A restaurant robot shows its state by a glowing ring on its left flank, which is the right one as seen from in front, and this part is the window that spreads the light. All sizes are from the ring's level axis. Inside it lies a cover disc of 63.4 mm radius, which carries it; outside it, the body panels leave an opening of 71 mm radius. Both follow the same gently curved surface and are 3 mm thick. A dark band crosses the ring at the front, from 36 mm below the axis to 18 above, and the ring must stop short of it. An arc of LEDs at 61 mm radius shines outward from 10 to 20 mm behind. Chairs scrape the flank and cleaners wipe it. Yearly need: 3,000.

The ring has to pass light and survive scrapes, so it is diffusing polycarbonate, which is tougher than clear acrylic. A knock that would crack acrylic leaves it whole, but it scratches more easily, so the scrapes will mark it; on a diffusing face fine scratches show less than on a clear one. It is injection moulded, because its face follows a double-curved body.

It runs from 63.5 to 70.4 mm radius where its face stands out furthest. That leaves 0.1 mm for glue on the inner disc and a 0.6 mm seam to the body panels. At the front it is cut away with about 0.75 mm round the dark band, so it is an open arc.

The face stands 0.5 mm proud of the body and the back is flush with the panels' inside, which makes it 3.5 mm thick. The gate is on the lower edge, where it is least seen. Edges parallel to the mould's pull would drag as the ring comes out, so all of them, with the two ends at the band, narrow toward the back by 1 degree, which is 0.06 mm a side over the 3.5 mm. The draft runs straight through a curved face, which falls back by 7 mm toward the front. There the seam grows to 0.75 mm at the face and 0.8 mm at the back, and the room for glue to 0.3 mm.

The part in build123d (millimetres):

```python
"""Right light ring, as seen from in front of the robot.

z is up, the robot faces -y, and the origin lies on the floor between the drive wheels; the ring's axis runs along x at y = -30, z = 170.
"""

import functools
import math
from bisect import bisect
from build123d import *

X = Vector(1, 0, 0)
Z = Vector(0, 0, 1)
WALL = 3  # large covers
GAP = 0.6  # seams
LEAN = 0.03  # draft on both sides of the widest line
MID = -30  # widest line of the base, where its front and rear covers part
SEAM = -112  # where the white front of the column meets its dark back
FRONT = [(-20, 172, -196, MID, 2.5), (18, 203, -209, MID, 2.5), (43, 216, -215, MID, 2.5), (107, 235, -236, MID, 2.4), (170, 239, -248, MID, 2.4),
         (270, 216, -247, -42, 2.5), (372, 172, -242, -86, 2.7), (470, 164, -238, SEAM, 2.5), (760, 147, -217, SEAM, 2.4), (1010, 127, -200, SEAM, 2.25),
         (1085, 120, -194, SEAM, 2.2), (1130, 114, -183, -105, 2.2), (1172, 105, -142, -88, 2.2)]
SHOULDER = [(235, 238, -248, MID, 2.4), (256, 233, -247, MID, 2.4), (271, 218, -246, MID, 2.6), (287, 200, -245, -34, 2.8), (318, 183, -244, -52, 2.8)]
FLANK = sorted(FRONT[:5] + SHOULDER + FRONT[6:])  # toward the sides the waist steps in over a shoulder
TAIL = [(-20, 226), (18, 244), (43, 252), (107, 265), (170, 270), (235, 269), (252, 265), (265, 257), (300, 232)]  # z, rear of the base
HAUNCH, HAUNCH_Z = 3, (10, 190)  # between these heights the rear gains as much in fullness, to cover its castors
LAP_TUCK = 1.4
DECK = [(246, 234, -247, MID, 268, 2.4), (265, 228, -244, MID, 262, 2.4), (280, 218, -200, MID, 252, 2.45), (291, 203, -205, MID, 238, 2.5),
        (299, 188, -230, MID, 222, 2.6), (302, 174, -230, MID, 205, 2.7)]
FOOT, FOOT_BLEND = (43, 22, 32, 36), (1.4, 1.8)  # bulge over a front castor: bearing from the front, angles before and past it, rise; its inner blend is the crisper
FOOT_Z, FOOT_H = 30, 96
BAND_END = -33
BAND_EDGE = [(-270, 107), (-198, 133.2), (BAND_END, 135)]  # lower edge of the grey band from the side: y, z
BAND_TOP = [(-270, 190), (BAND_END, 187.5)]  # its level edges slope by their draft
RING_Z, RING_R, RING_W = 170, 71, 7  # side light
RING_X, DRAFT = 240, 1  # just outside the body, where the ring's edges have their full size; from there they narrow toward the back
SHOULDER_Z = 264
SIDE_X = 214


def curve(rows, key):
    """The row at key, on a smooth curve through the rows that never overshoots them."""
    k = min(max(bisect([r[0] for r in rows], key) - 1, 0), len(rows) - 2)

    def rate(i, j):
        i = min(max(i, 0), len(rows) - 2)
        return (rows[i + 1][j] - rows[i][j]) / (rows[i + 1][0] - rows[i][0])

    def slope(i, j):
        p, q = rate(i - 1, j), rate(i, j)
        return 2 * p * q / (p + q) if p * q > 0 else 0

    a, b = rows[k], rows[k + 1]
    h = b[0] - a[0]
    t = (key - a[0]) / h
    return [(1 + 2 * t) * (1 - t) ** 2 * a[j] + t * t * (3 - 2 * t) * b[j] + h * t * (1 - t) * ((1 - t) * slope(k, j) - t * slope(k + 1, j)) for j in range(1, len(a))]


def steps(first, last, count):
    return [first + (last - first) * k / count for k in range(count + 1)]


def oval(half, depth, full, turn, lean=0.0):
    """A point of a superellipse about its centre, turn degrees from the front (-y) toward +x."""
    s, c = math.sin(math.radians(turn)), math.cos(math.radians(turn))
    r = (abs(s) ** full + abs(c) ** full) ** (-1 / full)
    return (half - lean * depth * r * c) * r * s, -depth * r * c


def ease(t):
    t = min(max(t, 0), 1)
    return t * t * (3 - 2 * t)


def pushed(x, y, rise):
    return x * (1 + rise / math.hypot(x, y)), y * (1 + rise / math.hypot(x, y))


def with_feet(x, y, z):
    bearing, (at, before, past, rise), (inner, outer) = math.degrees(math.atan2(abs(x), -y)), FOOT, FOOT_BLEND
    share = max(1 - ((bearing - at) / (before if bearing < at else past)) ** 2 - (max(z - FOOT_Z, 0) / FOOT_H) ** 2.6, 0)
    return pushed(x, y, rise * share ** (inner + (outer - inner) * ease((bearing - at) / 36 + 0.5)))


def front_face(z, turn):
    share = ease((abs(turn) - 28) / 44)
    half, nose, mid, full = (a + (b - a) * share for a, b in zip(curve(FRONT, z), curve(FLANK, z)))
    x, y = with_feet(*oval(half, mid - nose, full, turn, LEAN), z)
    return Vector(x, mid + y, z)


def rear_face(z, turn):
    half, _, _, full = curve(FLANK, z)
    share = ease((90 - abs(turn % 360 - 180)) / 10) * ease((z - SHOULDER[0][0]) / (SHOULDER_Z - SHOULDER[0][0]))  # toward its lap it takes the deck cover's plan
    full += (DECK[1][5] - full) * share + HAUNCH * ease((HAUNCH_Z[1] - z) / (HAUNCH_Z[1] - HAUNCH_Z[0])) ** 2
    x, y = oval(half - LAP_TUCK * share, curve(TAIL, z)[0] - MID, full, turn, -LEAN)
    return Vector(x, MID + y, z)


def base_face(z, turn):
    return (front_face if math.cos(math.radians(turn)) > 0 else rear_face)(z, turn)


def skin(face, levels, turns, inset=0.0):
    """The solid behind a face, lofted through sections that lie inset from it. Less than a full turn is closed by a chord."""
    closed, wires = turns[-1] - turns[0] == 360, []
    for s in levels:
        ring = []
        for t in turns[:-1] if closed else turns:
            normal = (face(s, t + 0.2) - face(s, t - 0.2)).cross(face(s + 0.1, t) - face(s - 0.1, t)).normalized() if inset else Z
            ring.append(face(s, t) - normal * inset)
        if s in (levels[0], levels[-1]):
            ring = [Vector(p.X, p.Y, face(s, 0).Z + (inset if s == levels[0] else -inset)) for p in ring]
        edge = Edge.make_spline(ring, periodic=closed, parameters=list(range(len(turns))))
        wires.append(Wire([edge] if closed else [edge, Edge.make_line(ring[-1], ring[0])]))
    return Solid.make_loft(wires)


def side_skin(inset):
    return skin(base_face, steps(72, 264, 12), steps(54, 126, 12), inset)


def outline(points, radius=0.0):
    """A polygon with rounded corners; a point's third figure is its own radius."""
    with BuildSketch() as sketch:
        add(Face(Wire.make_polygon([p[:2] for p in (points if sum(a[0] * b[1] - b[0] * a[1] for a, b in zip(points, points[1:] + points[:1])) > 0 else points[::-1])])))
        for p in points:
            if r := (p[2] if len(p) > 2 else radius):
                fillet(sketch.vertices().sort_by_distance((*p[:2], 0))[0], r)
    return sketch.sketch


def peg(at, way, d, length, draft=0.0):
    plane = Plane(at, z_dir=way)
    if not draft:
        return Solid.make_cylinder(d / 2, length, plane)
    return Solid.make_cone(d / 2, d / 2 + length * math.tan(math.radians(draft)), length, plane)


def lifted(points, by):
    return [(y, z + by) for y, z in points]


def band_outline(grow=0.0):
    """The grey band from the side."""
    (nose, knee, low), (front, high) = lifted(BAND_EDGE, -grow), lifted(BAND_TOP, grow)
    r = (high[1] - low[1]) / 2 - 0.5
    return outline([nose, (*knee, 120), (BAND_END + grow, low[1], r), (BAND_END + grow, high[1], r), front])


def side_disc(radius):
    """A disc about the side light's axis, less the end of the band; it narrows toward the back by the draft."""
    length = RING_X - SIDE_X + 10
    bands = [(depth, band_outline(GAP + depth * math.tan(math.radians(DRAFT)))) for depth in (-2, length + 2)]
    with BuildPart() as disc:
        add(peg((RING_X, MID, RING_Z), -X, 2 * radius, length, -DRAFT))
        for depth, band in bands:
            with BuildSketch(Plane.YZ.offset(RING_X - depth)):
                add(band)
        loft(ruled=True, mode=Mode.SUBTRACT)
    return disc.part


@functools.cache
def make_side_light_right():
    with BuildPart() as light:
        add(side_skin(-0.5))
        add(side_disc(RING_R - GAP), mode=Mode.INTERSECT)
        add(peg((RING_X, MID, RING_Z), -X, 2 * (RING_R - GAP - RING_W) + 0.2, 40, DRAFT), mode=Mode.SUBTRACT)
        add(side_skin(WALL), mode=Mode.SUBTRACT)
    return light.part


result = make_side_light_right()
```
